This is the bottom of a hydraulic oil tank that bolts to a steel deck. Datum: the outside corner of the tank's walls, x along the length. The walls are 3 mm sheet, 1,028 by 405 mm outside, and are welded on top of the floor. The deck has M8 threads at x −17 and x 1,045, each at y 30 and y 375. A console stands 10 mm from the wall at y 0, and the deck plate ends 20 mm beyond the wall at y 405. At the ends there is 50 mm free. An M16 × 1.5 drain plug screws in from below at x 320, y 37, through a 44 mm hole in the deck. The tank holds about 120 litres. It must stay oil-tight on a shaking tracked machine. 40 a year.

The long sides have no room for bolts, so the floor grows at its ends: 34 mm past each end wall, with two 9 mm holes for M8 in each of these tabs. Along the long sides it projects only 3 mm, just enough to lay the outside weld on. That makes a plate of 1,096 by 411 mm with 7 mm corner radii.

About 105 kg of oil rests on it, but the deck supports it all over, so load does not set the thickness. The drain does: 8 mm gives an M16 × 1.5 plug five full threads without a welded boss, which would stand in the way of the deck below. The same thickness makes stiff bolting tabs.

S235 plate, laser cut flat, with the drain hole tapped afterwards. No bends are needed.

The part in build123d (millimetres):

```python
"""Rear tank floor, drawn where it lies on the machine: the brief's datum corner is at x -90, y 115, and z = 0 is the underside."""

from math import acos, atan2, cos, degrees, dist, radians, sin
from build123d import *

DECK_BOLT, DECK_FOOT_T = 8, 8
REAR_TANK = (-90, 938, 115, 520, 775)
TANK_T = 3
TANK_BEND = 4
TANK_FLOOR_T = DECK_FOOT_T
TANK_TAB = 34
FRONT_DRAIN = (-700, -255)
REAR_DRAIN = (230, 152)
DRAIN = (16, 1.5)


def polar(r, angle, centre=(0, 0)):
    return (centre[0] + r * cos(radians(angle)), centre[1] + r * sin(radians(angle)))


CLEARANCE = {6: 6.6, 8: 9, 10: 11, 12: 13.5, 16: 17.5}


def wrapped(*corners):
    """A face whose outline runs anticlockwise through corners (x, y) and round circles (x, y, r); a negative r is hollow."""
    circles = [(*c, 0)[:3] for c in corners]
    normals = [degrees(atan2(b[1] - a[1], b[0] - a[0]) - acos((a[2] - b[2]) / dist(a[:2], b[:2]))) for a,
               b in zip(circles, circles[1:] + circles[:1])]
    edges = []
    for k, (x, y, r) in enumerate(circles):
        come, go, after = normals[k - 1], normals[k], circles[(k + 1) % len(circles)]
        if r:
            sweep_angle = (go - come) % 360 if r > 0 else -((come - go) % 360)
            edges.append(Edge.make_three_point_arc(*(polar(r, come + sweep_angle * f, (x, y)) for f in (0, 0.5, 1))))
        edges.append(Edge.make_line(polar(r, go, (x, y)), polar(after[2], go, after[:2])))
    return Face(Wire(edges))


def holes(d, places):
    with Locations(*places):
        Circle(d / 2, mode=Mode.SUBTRACT)


def tank_bolts(tank):
    """Where a tank's floor is bolted to the deck: this one on tabs at both ends. The last line is for another tank, bolted at one end and one side."""
    x0, x1, y0, y1, _ = tank
    if tank is REAR_TANK:
        return [(x, y) for x in (x0 - TANK_TAB / 2, x1 + TANK_TAB / 2) for y in (y0 + 30, y1 - 30)]
    return [(x0 - TANK_TAB / 2, y0 + 40), *((x, y1 + TANK_TAB / 2) for x in (x0 + 30, x1 - 30))]


def tank_plan(x0, x1, y0, y1):
    r = TANK_BEND + TANK_T
    return wrapped((x0 + r, y0 + r, r), (x1 - r, y0 + r, r), (x1 - r, y1 - r, r), (x0 + r, y1 - r, r))


tank = REAR_TANK

x0, x1, y0, y1, _ = tank
with BuildPart() as floor:
    with BuildSketch():
        add(tank_plan(x0 - TANK_TAB, x1 + TANK_TAB, y0 - 3, y1 + 3) if tank is REAR_TANK else tank_plan(x0 - TANK_TAB, x1 + 3, y0 - 3,
                y1 + TANK_TAB))
        holes(CLEARANCE[DECK_BOLT], tank_bolts(tank))
        holes(DRAIN[0], [REAR_DRAIN if tank is REAR_TANK else FRONT_DRAIN])
    extrude(amount=TANK_FLOOR_T)

result = floor.part
```
